Two stages of the gear train in a toy robot's foot use the same gear, one after the other. Each copy takes the drive from a small pinion and passes it on, slower, to the next wheel. Datum: the gear's end on the input side.

- Pin: 2 mm steel, fixed; the gear turns on it.
- Input: a 9-tooth pinion, module 0.5, shifted 0.35, at 7.92 mm centres, covering 0 to 2.5 mm.
- Output: a 22-tooth wheel, module 0.5, unshifted, at 7.92 mm centres, lying between 2.4 and 4.7 mm.
- Each stage reduces 22:9.
- Space: 5.1 mm between end faces, 12.7 mm across.
- Worst load, with the motor stalled: 13 N at the output teeth, over 2.3 mm of face.
- Greased, indoors. It must run quietly.
- Four a robot, 800,000 a year.

The centres and the ratio fix the teeth: 22 on the wheel and 9 on the pinion, both module 0.5. The pinion is shifted by 0.35, which thickens its roots and brings the centres to 7.92 mm.

The wheel is 2 mm wide, so it ends 0.4 mm before the next wheel begins. The pinion runs on to 4.9 mm and covers that wheel's whole face. In 5.1 mm of space this leaves 0.2 mm of float.

With a form factor of about 0.3, the stalled load gives 13 / (2.3 x 0.5 x 0.3) = 38 MPa at the pinion's root. That is high for a plastic tooth but lasts only as long as a stall. I choose PA6, which is tough under shock and quiet.

The bore is 2.1 mm and leaves 0.75 mm under the pinion's teeth. The back is flat, so all the teeth lie in one half of the mould and wheel and pinion stay in line.

The part in CadQuery (millimetres):

```python
"""Compound gear."""

import math
import cadquery as cq

PIVOT_PLAY = 0.1
LEAD_IN = 0.3
MODULE = 0.5
PINION_TEETH = 9
SPUR_TEETH = 22
PINION_SHIFT = 0.35
BACKLASH = 0.06
SHAFT_D = 2
ADDENDUM = 1.1
PINION_ADDENDUM = 1.25
COMPOUND_FACE = 2
COMPOUND_L = 4.9


def tan(degrees):
    return math.tan(math.radians(degrees))


def cos(degrees):
    return math.cos(math.radians(degrees))


RUNNING = SHAFT_D + PIVOT_PLAY


def half_tooth(teeth, shift, r):
    """Half the angle that an involute tooth takes up at radius r, in radians."""
    involute = lambda a: math.tan(a) - a
    pitch = MODULE * teeth / 2
    thickness = MODULE * (math.pi / 2 + 2 * shift * tan(20)) - BACKLASH
    return thickness / 2 / pitch + involute(math.radians(20)) - involute(math.acos(min(pitch * cos(20) / r, 1)))


def spur(teeth, shift=0.0):
    """A gear's outline, with a tooth on +x."""
    pitch = MODULE * teeth / 2
    root, tip = pitch + MODULE * (shift - 1.25), pitch + MODULE * min(ADDENDUM + shift, PINION_ADDENDUM)
    start = max(root + 0.1, pitch * cos(20))
    flank = [(r, half_tooth(teeth, shift, r)) for r in (root, start, (start + tip) / 2, tip)]

    def spot(k, r, a):
        angle = 2 * math.pi * k / teeth + a
        return r * math.cos(angle), r * math.sin(angle)

    outline = cq.Workplane("XY").moveTo(*spot(0, root, -flank[0][1]))
    for k in range(teeth):
        up, down = [spot(k, r, -a) for r, a in flank], [spot(k, r, a) for r, a in flank[::-1]]
        outline = (
            outline.lineTo(*up[1])
            .threePointArc(up[2], up[3])
            .lineTo(*down[0])
            .threePointArc(down[1], down[2])
            .lineTo(*down[3])
        )
        if k < teeth - 1:
            outline = outline.lineTo(*spot(k + 1, root, -flank[0][1]))
    return outline.close()


result = (
    spur(SPUR_TEETH)
    .extrude(COMPOUND_FACE)
    .union(spur(PINION_TEETH, PINION_SHIFT).extrude(COMPOUND_L))
    .faces(">Z")
    .workplane(origin=(0, 0, COMPOUND_L))
    .cskHole(RUNNING, RUNNING + 2 * LEAD_IN, 90)
)
```
